This part closes one end of the tilting steel housing on a welding turntable and passes the tilt torque into it. Quantity is 300 a year.

Datum is the tilt axis where it crosses the housing's end plane. The housing is a welded channel of 5 mm steel, open below, 194 mm wide outside, with its top 30 mm above the axis and outer corners of 10 mm radius. A cover plate seats 22 mm below the axis. Its M6 screws come up at ±72 mm and a 6 mm dowel at +45 mm, all 6 mm inside the end plane.

A trunnion with a 25 mm spigot, 11 mm long, locates here. Its flange is 76 mm wide and 42 mm high and seats 1 mm inside the end plane. Four M8 screws pass through it at ±24 mm across and ±13 mm up, with an 8 mm dowel at +29 mm on the axis's level. It brings 110 N m about the axis and 1,200 N radially, 54 mm out from the seat.

This end has to weld onto the channel, take threads on two faces and give the trunnion a true seat. A 12 mm S235 plate does all three, laser-cut to 194 × 52 mm with its upper corners rounded at 10 mm to match the channel.

Welding pulls the plate out of flat. So an 80 mm wide band is faced 1 mm deep afterwards, and the 25 mm hole is finished in the same setting. That leaves 11 mm of plate for the M8 threads and the dowel. If the dowel alone took the torque, it would see 110 N m / 0.029 m = 3,800 N, or 43 MPa of bearing pressure over 8 × 11 mm.

The lower edge takes two M6 threads 12 mm deep and a press hole for the 6 mm dowel, all on the plate's mid-thickness. They lie outside the faced band, so they keep the full 12 mm of metal around them.

CAD program (build123d, mm):

```python
"""Housing drive end, with the holes for the trunnion's screws and dowel.

The origin is on the tilt axis at the plate's inner face, 12 mm inside the housing's end plane.
z points out of the housing, y up, and x to the right as seen from outside.
"""

from build123d import *

PRESS = 0.02  # a hole for a bought pin (m6) or ring is this much under size
SECTOR_BOLTS = [(x * 24, z * 13) for x in (-1, 1) for z in (-1, 1)]  # four M8 and a dowel, through the trunnion's flange into the housing
SECTOR_DOWEL = 8
SECTOR_DOWEL_AT = (29, 0)
HOUSING_L, HOUSING_TOP, HOUSING_BOTTOM = 194, 30, -22
SHELL_T = 5
SHELL_R = 5
END_T = 12
END_SCREWS = (-72, 72)
END_DOWEL = 45
DOWEL = 6
TRUNNION_SPIGOT = 25
END_FLAT_W, END_FLAT = 80, 1  # the trunnions' seats are faced this deep and reamed in line after welding
METRIC = {3: (0.5, 3.4, 5.5, 2.5, 5.5, 2.4, 3.2, 7, 0.5), 4: (0.7, 4.5, 7, 3, 7, 3.2, 4.3, 9, 0.8), 5: (0.8, 5.5, 8.5, 4, 8, 4.7, 5.3, 10, 1),
          6: (1, 6.6, 10, 5, 10, 5.2, 6.4, 12, 1.6), 8: (1.25, 9, 13, 6, 13, 6.8, 8.4, 16, 1.6), 10: (1.5, 11, 16, 8, 16, 8.4, 10.5, 20, 2)}
PITCH, CLEAR, WASHER_T = ({d: row[k] for d, row in METRIC.items()} for k in (0, 1, 8))
CORE = {d: round(d - pitch + 0.001, 1) for d, pitch in PITCH.items()}
DOWN = (Align.CENTER, Align.CENTER, Align.MAX)
X, Y, Z = Vector(1, 0, 0), Vector(0, 1, 0), Vector(0, 0, 1)


def at(origin, z_dir=Z, x_dir=None):
    """A place whose z axis points along z_dir."""
    return Plane(tuple(origin), x_dir=x_dir or (Y if abs(Vector(z_dir).X) > 0.9 else X), z_dir=z_dir).location


def turned(profile):
    """A solid of revolution about z, from (diameter, z) corners."""
    with BuildPart(mode=Mode.PRIVATE) as body:
        with BuildSketch(Plane.XZ):
            Polygon(*[(d / 2, z) for d, z in profile], align=None)
        revolve(axis=Axis.Z)
    return body.part


def drill_depth(thread, length):
    return length + 1.5 * PITCH[thread] + 0.1


def tapped(thread, length):
    """A blind tapped hole down from z = 0, with its drill's point."""
    depth, core = drill_depth(thread, length), CORE[thread]
    return turned([(0, 0), (thread, 0), (thread, -length), (core, -length), (core, -depth), (0, -depth - 0.3 * core)])


END_SCREW_DEPTH, END_DOWEL_DEPTH = 12, 10


def make_housing_end():
    with BuildPart() as end:
        with BuildSketch() as outline:
            with Locations((0, (HOUSING_TOP + HOUSING_BOTTOM) / 2)):
                Rectangle(HOUSING_L, HOUSING_TOP - HOUSING_BOTTOM)
            fillet(outline.vertices().group_by(Axis.Y)[-1], SHELL_R + SHELL_T)
            Circle(TRUNNION_SPIGOT / 2, mode=Mode.SUBTRACT)
        extrude(amount=END_T)
        with Locations((0, 0, END_T)):
            Box(END_FLAT_W, HOUSING_L, END_FLAT, align=DOWN, mode=Mode.SUBTRACT)
        with Locations(*[at((x, HOUSING_BOTTOM, END_T / 2), -Y) for x in END_SCREWS]):
            add(tapped(6, END_SCREW_DEPTH), mode=Mode.SUBTRACT)
        with Locations(at((END_DOWEL, HOUSING_BOTTOM, END_T / 2), -Y)):
            Cylinder((DOWEL - PRESS) / 2, END_DOWEL_DEPTH + 1, align=DOWN, mode=Mode.SUBTRACT)
    return end.part


plain = make_housing_end()
with BuildPart() as end:
    add(plain)
    for points, d in ((SECTOR_BOLTS, 8), ([SECTOR_DOWEL_AT], SECTOR_DOWEL - PRESS)):
        with Locations(*points):
            Hole(d / 2)

result = end.part
```
